- Holds one end of a round air cylinder above a flat steel deck. The cylinder shuttles a table to and fro.
- Datum: the cylinder's end shoulder is y 0, with the cylinder on the +y side; its axis is x 0; the deck is z 0.
- Cylinder: axis at z 32, end caps 38 mm in diameter. An M24 × 2 neck sticks out 16 mm at the shorter end and takes a nut 8 mm thick and 32 across flats.
- Air throttle: screwed into one side of the end cap at y 10. Its hose arm, 11 mm thick, runs from there to y 32, at z 32 and 32 mm to the side of the axis.
- Deck: two M6 threads at x ±30, y 26.
- The table's underside passes at z 65.
- Load: 161 N along the axis, either way, at every stroke.
- Indoors, dry. 120 a year.

The push acts 32 mm above the deck, so the foot is a small bracket in bending: 161 × 32 = 5.2 N m. An angle of 4 mm S235, 84 wide, has a section modulus of 84 × 4² / 6 = 224 mm³ and sees 23 MPa. That is low enough for endless strokes.

Laser cutting and one bend make it; at 120 a year a milled block would only cost more. The upright leg has a 24.5 mm hole for the neck. With 4 mm of leg and 8 mm of nut, 12 of the 16 mm of neck are used.

The other leg turns in under the cylinder, where the threads are. Its holes are 60 apart, so the M6 heads stand 6 mm clear of the end cap and a key comes straight down beside it as long as the throttle is off. The throttle's arm lies over one of the two screws, 16 mm above its head, so both are tightened before the throttle goes in, and it comes out again to reach that one. The upright ends at 54 mm, 11 under the table, with its corners cut back and rounded. Tumbling takes the edges off, and blackening is enough indoors.

The model, in build123d:

```python
"""Cylinder foot."""

from build123d import *

BACK = Vector(0, 1, 0)
UP = Vector(0, 0, 1)
FRONT = -BACK
DOWN = -UP
ORIGIN = (0, 0, 0)
CUT = Mode.SUBTRACT


def pair(pitch, middle=0):
    return [middle - pitch / 2, middle + pitch / 2]


def grid(xs, ys, zs):
    """Every point with one of these x, y and z; each is a number or a list."""
    xs, ys, zs = (v if isinstance(v, list) else [v] for v in (xs, ys, zs))
    return [(x, y, z) for x in xs for y in ys for z in zs]


PITCH = {2: 0.4, 2.5: 0.45, 3: 0.5, 4: 0.7, 5: 0.8, 6: 1, 8: 1.25, 10: 1.5, 16: 2}  # ISO 261
CLEAR = {2: 2.4, 2.5: 2.9, 3: 3.4, 4: 4.5, 5: 5.5, 6: 6.6, 8: 9, 10: 11}  # ISO 273
LEAD_IN = 0.5
CYLINDER_H = 32
CYLINDER_FOOT_W, CYLINDER_FOOT_T, CYLINDER_FOOT_BOLTS = 84, 4, grid(pair(60), 26, 0)


def span(size):
    """A size about the origin, or from and to."""
    return sorted(size) if isinstance(size, tuple) else (-size / 2, size / 2)


def facing(point, way, along=None):
    """The place at a point whose z runs that way, and whose x runs along."""
    return Location(Plane(origin=point, z_dir=way, x_dir=along))


def front_view(y):
    """The sketch plane of x and z; it extrudes to the front."""
    return Plane.XZ.offset(-y)


def patch(u, v, radius=0, mode=Mode.ADD):
    """A rectangle in the open sketch."""
    (u0, u1), (v0, v1) = span(u), span(v)
    with Locations(((u0 + u1) / 2, (v0 + v1) / 2)):
        if radius:
            RectangleRounded(u1 - u0, v1 - v0, radius, mode=mode)
        else:
            Rectangle(u1 - u0, v1 - v0, mode=mode)


def outline(points, mode=Mode.ADD):
    """A polygon in the open sketch."""
    area = sum(a[0] * b[1] - a[1] * b[0] for a, b in zip(points, [*points[1:], points[0]]))
    Polygon(*(points if area > 0 else points[::-1]), align=None, mode=mode)


def both_sides(half):
    """The points of an outline's right half, followed by their mirror images."""
    return [*half, *[(-u, v) for u, v in reversed(half)]]


def boss(d, length, points=(ORIGIN,), way=UP, mode=Mode.ADD):
    with Locations(*[facing(p, way) for p in points]):
        Cylinder(d / 2, length, align=(Align.CENTER, Align.CENTER, Align.MIN), mode=mode)


def hole(kind, d, depth, points, way):
    """Holes from these points into the piece. Threads are plain; a blind one has its core drilled three pitches further."""
    boss(d, depth, points, way, CUT)
    if kind == "blind thread":
        boss(d - PITCH[d], depth + 3 * PITCH[d], points, way, CUT)
    mouth = {"seat": LEAD_IN, "countersunk": d / 2}.get(kind)
    if mouth:
        with Locations(*[facing(p, way) for p in points]):
            Cone(d / 2 + mouth, d / 2, mouth, align=(Align.CENTER, Align.CENTER, Align.MIN), mode=CUT)


def drill(d, depth, points, way):
    hole("drilled", d, depth, points, way)


def flange(start, end, out, up, t, height):
    """A square bend of inner radius t and its leg, on the edge from start to end of a sheet's outer face."""
    with BuildSketch(Plane(start, x_dir=out, z_dir=out.cross(up))) as section:
        with Locations((0, 2 * t)):
            Circle(2 * t)
            Circle(t, mode=CUT)
        patch((0, 2 * t), (0, 2 * t), mode=Mode.INTERSECT)
        patch((t, 2 * t), (2 * t, height))
    edge = Vector(end) - Vector(start)
    extrude(section.sketch, edge.length, dir=edge.normalized())


t, half = CYLINDER_FOOT_T, CYLINDER_FOOT_W / 2
with BuildPart() as p:
    with BuildSketch(front_view(0)) as wall:
        outline(both_sides([(half, 2 * t), (half, CYLINDER_H + 10), (half - 12, CYLINDER_H + 22)]))
        fillet(wall.vertices().filter_by_position(Axis.Y, CYLINDER_H, 2 * CYLINDER_H), 6)
    extrude(amount=t)
    flange((-half, -t, 2 * t), (half, -t, 2 * t), DOWN, BACK, t, 42)
    drill(24.5, t, [(0, 0, CYLINDER_H)], FRONT)
    drill(CLEAR[6], t, CYLINDER_FOOT_BOLTS, UP)

result = p.part
```
